The base is the beam of a ball screw stage. It bolts from below to machine frames whose holes may lie anywhere along it. Datum, in mm: motor-end plate face x=0, centre line y=0, underside z=0.

- Rail: 12 wide, 324 long from x=48, seated at z=19.5, M3 screws every 25 from x=60.
- Screw's bearing support: x=20 to 42, seated at z=19.8, with M4 slot nuts at y=±10, a 4 mm dowel at x=30.5 and an M4 thread at x=37.5, both on the centre line.
- End plates: 376 apart, M5 screws at y=±10, z=10. The motor's has a socket 39.05 wide and 1.5 deep, its roof at z=19.8.
- Switch brackets: M4 slot nuts at z=10, anywhere along one side.

Motor, support and rail must line up. Thrust is 1340 N at z=45. Dry indoor air. We need 1,500 a year, some much longer.

Bolting anywhere and several lengths both call for a constant section with slots, so I extrude it in 6063-T6 and saw it to length. The section is 40 x 20, with two slots above, two below and one in each side, each 6.2 wide between lips 1.8 thick.

A central void of 12.2 x 7 saves metal and leaves 6 mm under the rail for its M3 threads. Two 4.2 cores take the M5 threads at both ends.

An extruded face isn't true enough to align a screw. The rail seat (12.05 wide, 0.5 deep), the support's pad and a 39 x 1.5 spigot for the motor plate are therefore milled in one set-up, with the top holes. The dowel hole is 4.02, a slip fit.

The support's M4 screw comes from below through a 7.3 hole, and its head bears on the void's ceiling, with 6.3 mm of metal above. Dry indoor air asks for no coating.

The part in CadQuery (millimetres):

```python
"""Base."""

import cadquery as cq

STROKE = 250  # between the limit switches; the custom strokes of 600 to 1000 lengthen only base, rail and screw
TAP_DRILL = {2.5: 2.05, 3: 2.5, 4: 3.3, 5: 4.2}
CLEARANCE = {2.5: 2.9, 3: 3.4, 4: 4.5, 5: 5.5}
THREAD_MOUTH = 0.15  # chamfer of a tapped hole
DOWEL_SLIP = 4.02
DOWEL_MOUTH = 0.3
BASE_L, BASE_W, BASE_H, BASE_R = STROKE + 126, 40, 20, 1.5
SLOT_Y, SLOT_Z = 10, BASE_H / 2
SLOT_OPEN, SLOT_LIP = 6.2, 1.8
SLOT_W, SLOT_WALL, SLOT_DEPTH, SLOT_R = 11, 1.6, 6.1, 0.4  # room under the lips
VOID_W, VOID_H, VOID_R = 12.2, 7, 2  # leaves a land for the rail's threads
CORE_M, CORE_THREAD = 5, 15
SEAT_W, SEAT_DEPTH, SEAT_R = 12.05, 0.5, 5  # skimmed seat that locates the rail
PAD_L, PAD_Z = 43, BASE_H - 0.2  # skimmed with the rail seat; support and motor plate take their height from it
SPIGOT_L, SPIGOT_W, SPIGOT_R = 1.5, 39, 7  # the motor end, milled with the rail seat, enters the motor plate
RAIL_X, RAIL_Z = 48, BASE_H - SEAT_DEPTH
RAIL_L = STROKE + 74
RAIL_END = 12
RAIL_PITCH = 25
RAIL_M = 3
RAIL_HOLES = [RAIL_END + k * RAIL_PITCH for k in range(int((RAIL_L - 2 * RAIL_END) / RAIL_PITCH) + 1)]
PLATE_T = 9
SUPPORT_X = 33
FOOT_M = 4
FOOT_DOWEL_X = -2.5  # one pin takes the thrust, and lets the support square itself to the screw
HEEL_X = PLATE_T / 2
HEEL_ACCESS = 7.3


def base_outline():
    """The corners of the extruded section as (y, z), going round: a slot, a corner, a slot."""
    neck, room = SLOT_OPEN / 2, SLOT_W / 2
    floor = room - (SLOT_DEPTH - SLOT_LIP - SLOT_WALL)
    flank = [(neck, 0), (neck, SLOT_LIP), (room, SLOT_LIP), (room, SLOT_LIP + SLOT_WALL), (floor, SLOT_DEPTH)]
    slot = [*[(-u, v) for u, v in flank], *reversed(flank)]
    half = [
        *[(y + u, v) for y in (-SLOT_Y, SLOT_Y) for u, v in slot],
        (BASE_W / 2, 0),
        *[(BASE_W / 2 - v, SLOT_Z + u) for u, v in slot],
        (BASE_W / 2, BASE_H),
    ]
    return half + [(-y, BASE_H - z) for y, z in half]


motor_end = cq.Workplane("YZ", origin=(-SPIGOT_L, 0, 0))
far_end = cq.Workplane("YZ", origin=(BASE_L, 0, 0))
cores = [(-SLOT_Y, SLOT_Z), (SLOT_Y, SLOT_Z)]

base = (
    motor_end.polyline(base_outline())
    .close()
    .extrude(SPIGOT_L + BASE_L)
    .edges("|X and (not ((<Y or >Y) and (<Z or >Z)))")
    .fillet(SLOT_R)
    .edges("|X and (<Y or >Y) and (<Z or >Z)")
    .fillet(BASE_R)
)
void = (
    cq.Workplane("XY", origin=(-SPIGOT_L, 0, SLOT_Z))
    .box(SPIGOT_L + BASE_L, VOID_W, VOID_H, centered=(False, True, True))
    .edges("|X")
    .fillet(VOID_R)
)
base = base.cut(void)
base = base.copyWorkplane(motor_end).pushPoints(cores).circle(TAP_DRILL[CORE_M] / 2).cutBlind(SPIGOT_L + BASE_L)

pad = cq.Workplane("XY", origin=(-SPIGOT_L, 0, PAD_Z)).box(
    SPIGOT_L + PAD_L, BASE_W, BASE_H, centered=(False, True, False)
)
base = base.cut(pad)

# the spigot's flanks, with the cutter's run-out
flanks = (
    cq.Workplane("XY")
    .pushPoints([(-SPIGOT_L, SPIGOT_W / 2 + SPIGOT_R), (-SPIGOT_L, -SPIGOT_W / 2 - SPIGOT_R)])
    .slot2D(2 * SPIGOT_L + 2 * SPIGOT_R, 2 * SPIGOT_R)
    .extrude(BASE_H)
)
base = base.cut(flanks)

# rail seat, open at the far end
seat = (
    cq.Workplane("XY", origin=(RAIL_X - SEAT_R, 0, RAIL_Z))
    .box(BASE_L, SEAT_W, SEAT_DEPTH, centered=(False, True, False))
    .edges("|Z")
    .fillet(SEAT_R)
)
base = base.cut(seat)

# tapped through into the void
base = (
    base.copyWorkplane(cq.Workplane("XY", origin=(RAIL_X, 0, RAIL_Z)))
    .pushPoints([(x, 0) for x in RAIL_HOLES])
    .cskHole(RAIL_M, RAIL_M + 2 * THREAD_MOUTH, 90, depth=RAIL_Z - SLOT_Z)
)
base = (
    base.copyWorkplane(cq.Workplane("XY", origin=(SUPPORT_X + FOOT_DOWEL_X, 0, PAD_Z)))
    .pushPoints([(0, 0)])
    .cskHole(DOWEL_SLIP, DOWEL_SLIP + 2 * DOWEL_MOUTH, 90, depth=PAD_Z - SLOT_Z)
)

# the heel screw's head bears on the void's ceiling
heel = cq.Workplane("XY", origin=(SUPPORT_X + HEEL_X, 0, 0))
base = base.cut(heel.circle(CLEARANCE[FOOT_M] / 2).extrude(BASE_H))
base = base.cut(heel.circle(HEEL_ACCESS / 2).extrude(SLOT_Z))

for end, depth in ((motor_end, CORE_THREAD), (far_end, -CORE_THREAD)):
    base = base.cut(end.pushPoints(cores).circle(CORE_M / 2).extrude(depth))

result = base
```
